Two of these lengthwise members form the backbone of a floor robot, 600 a year; each carries 7.4 kN at the middle between supports 562 mm ahead and 240 mm behind. Measured from the floor under the robot's middle, four 9.53 mm cross plates, slotted from below up to z = 240, cross it at y = ±140 and ±430; a 138 mm drive body passes through at y = 0, z = 100 and moves 10 mm any way; a pivot boss with a 30 mm spigot sits at y = 240, z = 250, and slide rails take M5 screws at y = ±260 and ±520, z = 74.5. The deck rests at z = 302.5, end girders stand at y = ±586.4, cables of one 25 mm grommet pass at y = ±490, z = 250, and the end skirts, inside faces at y = ±673 under a shelf at z = 170, each have a 3 mm tongue at z = 50 that reaches 22 mm inward and must stay free.

The plate has to be a deep beam, yet let a drive through its middle. I laser-cut it from 9.53 mm S235, which welds well and needs no tooling.

The arch has a radius of 86 mm and is open below, so the drive can come in from underneath. It leaves 17 mm round the drive body, 7 more than it moves. Above it 116.5 mm of plate remains: 7,430 x 562 x 240 / 802 = 1.25 kN m, over 9.53 x 116.5² / 6, gives 58 MPa.

Slots 10.13 mm wide run from the top down to z = 240, so the cross plates drop in with 0.3 mm a side and locate themselves for welding. The boss gets a 30.4 mm hole.

At each end a low nose runs on to y = 668 under the skirt's shelf. Its open slot leaves the tongue 2 mm above and below and 3 mm behind. The outline is the same front and rear; only the boss hole is not.

The part in OpenSCAD (millimetres):

```openscad
// Web, drawn flat: x here is the robot's y, y here is the height z above the floor, and the thickness runs along z.

$fn = 96;

SKIN = 1.9;
THIN = 3.04;
MEDIUM = 4.76;
PLATE = 9.53;
HEAVY = 12.7;
CLEAR_5 = 5.5;  // ISO 273 clearance hole
LENGTH = 1350;
HEIGHT = 320;
END_Y = LENGTH / 2;
CORE_Y = 595;
TAB_L = 22;
TAB_Z = 50;
TAB_PLAY = 2;
TAB_GAP = 3;
BAND_MID = 250;
DECK_LOW = HEIGHT - MEDIUM;
FRAME_LOW = 37;
FRAME_TOP = DECK_LOW - HEAVY;
GIRDER_Y = CORE_Y - 2 * SKIN;
INNER_Y = GIRDER_Y - MEDIUM;
INNER_BULKHEAD_Y = 140;
OUTER_BULKHEAD_Y = 430;
LAP_Z = 240;
LAP_SLOT = PLATE + 0.6;
LEG_TOP = 166;
NOSE_Y = 668;
NOSE_TOP = 90;
ARCH_R = 86;
SMALL_WAY = 25;
CORNER_WAY_Y = 490;
PIVOT_Y = 240;
PIVOT_Z = 250;
BOSS_SPIGOT = 30;
WELD_PLAY = 0.4;
WHEEL_D = 200;
AXLE_Z = WHEEL_D / 2;
SLIDE_Z = 74.5;
SLIDE_WEB_SCREWS = [260, 520];
SIDES = [1, -1];  // rear, front

module patch(x0, x1, y0, y1) {
    translate([min(x0, x1), min(y0, y1)])
        square([abs(x1 - x0), abs(y1 - y0)]);
}

module holes(d, places) {
    for (p = places)
        translate(p) circle(d = d);
}

module tab_slots(wall) {
    for (end = SIDES)
        patch(end * (wall - SKIN - TAB_L - TAB_GAP), end * wall,
              TAB_Z - TAB_PLAY, TAB_Z + THIN + TAB_PLAY);
}

module outline() {
    half = [[NOSE_Y, FRAME_LOW], [NOSE_Y, NOSE_TOP], [INNER_Y, LEG_TOP], [INNER_Y, FRAME_TOP]];
    polygon(concat(half, [for (i = [len(half) - 1 : -1 : 0]) [-half[i][0], half[i][1]]]));
}

linear_extrude(height = PLATE)
    difference() {
        outline();
        patch(-ARCH_R, ARCH_R, 0, AXLE_Z);
        holes(2 * ARCH_R, [[0, AXLE_Z]], $fn = 240);  // the drive rises into this arch
        for (end = SIDES) {
            for (y = [INNER_BULKHEAD_Y, OUTER_BULKHEAD_Y])
                patch(end * y - LAP_SLOT / 2, end * y + LAP_SLOT / 2, LAP_Z, HEIGHT);
            holes(SMALL_WAY, [[end * CORNER_WAY_Y, BAND_MID]]);
            holes(CLEAR_5, [for (y = SLIDE_WEB_SCREWS) [end * y, SLIDE_Z]]);
        }
        holes(BOSS_SPIGOT + WELD_PLAY, [[PIVOT_Y, PIVOT_Z]]);
        tab_slots(END_Y);
    }
```
